We need the front closure of a 120 mm pressure hull, with a window for the camera. It works in sea water at 1.5 MPa.

Take z forward from the hull's front face. The hull offers a 116 mm seal bore to z = -11 and an M115 x 1 thread from -12.2 to -18. That thread is bare metal: through it the hull's zinc anodes must protect the cap too. The window is a tempered glass disc, 48 x 6 mm, whose front lies at z = 48.8. A 65 mm bezel clamps it with six M2 screws on a 58 mm circle. The lens, 22 mm across, ends at z = 41.6. Its carrier is a 98 mm disc at z = 5, and a board on it reaches 49 mm from the axis at z = 11.

Outside, a plastic dome passes about 45 mm from the axis at z = 36 and 56 mm at z = 10. The vehicle is tail-heavy, so weight here is welcome. It must come off for service with a simple tool. 1,500 a year.

Everything but a few holes is round, so the cap is turned from 6061 and anodised black, all but its thread. That is masked and stays bare, and runs in conductive anti-seize, which bonds the cap to the hull and its anodes.

The spigot carries two O-ring grooves next to the shoulder, which leave a 2 mm cord 1.6 mm of room, a squeeze of 20 per cent. The thread sits beyond them and is smaller than the seal bore. It stays dry, and no ring is dragged over a female thread.

The glass rests on a ledge round a 40 mm aperture, where the water bends it to 1.2 x 1.5 x (20/6)² = 20 MPa. A recess round its front edge takes the seal that the bezel closes.

Strength doesn't ask for much metal behind the window. I leave the wall almost 11 mm thick there, because weight this far forward balances the tail.

Two 3 mm holes between the bezel's screws take a pin spanner. The bezel covers them, so nothing on the outside catches weed.

CAD program (CadQuery, mm):

```python
"""Nose cap."""

import cadquery as cq

HULL_R = 60
HULL_BORE = 56.7
SEAL_R = 58
SEAL_PLAY = 0.08
GROOVE_DEPTH = 1.6
GROOVE = 2.7
SPIGOT_BORE = 54.2
JOINT_R, JOINT_LAND, JOINT_RELIEF, JOINT_LENGTH, JOINT_GROOVES = 57.5, 10.2, 2, 18, (2.2, 6.2)  # M115 x 1, dry behind both seals
WINDOW_D, WINDOW_THICK, WINDOW_PLAY, APERTURE, NOSE_LENGTH = 48, 6, 0.2, 40, 49
NOSE_FLOOR, NOSE_FLOOR_R = 32, 40  # the wall behind the window balances the heavy tail
SPANNER_HOLE, SPANNER_DEPTH = 3, 5  # under the bezel, for a pin spanner
BEZEL_R = 32.6
BEZEL_PCR = 29
BEZEL_SCREWS = 6


def section(points, plane="XZ"):
    """A closed outline through points (u, v); a third number is the radius of the arc that ends there, positive if clockwise."""
    outline = cq.Workplane(plane).moveTo(*points[0][:2])
    for end in points[1:]:
        if len(end) == 3:
            outline = outline.radiusArc(end[:2], end[2])
        else:
            outline = outline.lineTo(*end)
    return outline.close()


def grooved(seat, depths):
    """The O-ring grooves of a spigot that points to -Z, into a bore of the radius seat."""
    land, floor = seat - SEAL_PLAY, seat - GROOVE_DEPTH
    return [point for d in depths for point in ((land, -d), (floor, -d), (floor, -d - GROOVE), (land, -d - GROOVE))]


THREAD_START, THREAD_NECK = JOINT_LAND + JOINT_RELIEF, JOINT_R - 0.8
JOINT_SPIGOT = [(SEAL_R - SEAL_PLAY, 0), *grooved(SEAL_R, JOINT_GROOVES), (SEAL_R - SEAL_PLAY, -JOINT_LAND), (THREAD_NECK, -JOINT_LAND),
                (THREAD_NECK, -THREAD_START), (JOINT_R, -THREAD_START), (JOINT_R, 0.8 - JOINT_LENGTH), (THREAD_NECK, -JOINT_LENGTH)]
WINDOW_SEAT = NOSE_LENGTH - WINDOW_THICK - WINDOW_PLAY
NOSE_OUTSIDE = [(BEZEL_R + 0.4, NOSE_LENGTH), (HULL_BORE, 4, 110), (HULL_R, 2.5), (HULL_R, 0)]
NOSE_INSIDE = [(SPIGOT_BORE, -JOINT_LENGTH), (SPIGOT_BORE, 2), (NOSE_FLOOR_R, NOSE_FLOOR, -107), (APERTURE / 2, NOSE_FLOOR)]
WINDOW_POCKET = [(WINDOW_D / 2 + 1.9, NOSE_LENGTH), (WINDOW_D / 2 + 1.6, NOSE_LENGTH - 0.5), (WINDOW_D / 2 + 1.6, NOSE_LENGTH - GROOVE),
                 (WINDOW_D / 2 + 0.1, NOSE_LENGTH - GROOVE), (WINDOW_D / 2 + 0.1, WINDOW_SEAT), (APERTURE / 2, WINDOW_SEAT)]

cap = (
    section([*NOSE_OUTSIDE, *JOINT_SPIGOT, *NOSE_INSIDE, *reversed(WINDOW_POCKET)])
    .revolve(360, (0, 0), (0, 1))
    .faces(">Z").workplane(origin=(0, 0, NOSE_LENGTH))
    .polarArray(BEZEL_PCR, 0, 360, BEZEL_SCREWS)
    .hole(2, 5)  # M2
    .faces(">Z").workplane(origin=(0, 0, NOSE_LENGTH))
    .polarArray(BEZEL_PCR, 90, 360, 2)
    .hole(SPANNER_HOLE, SPANNER_DEPTH)
)

result = cap
```
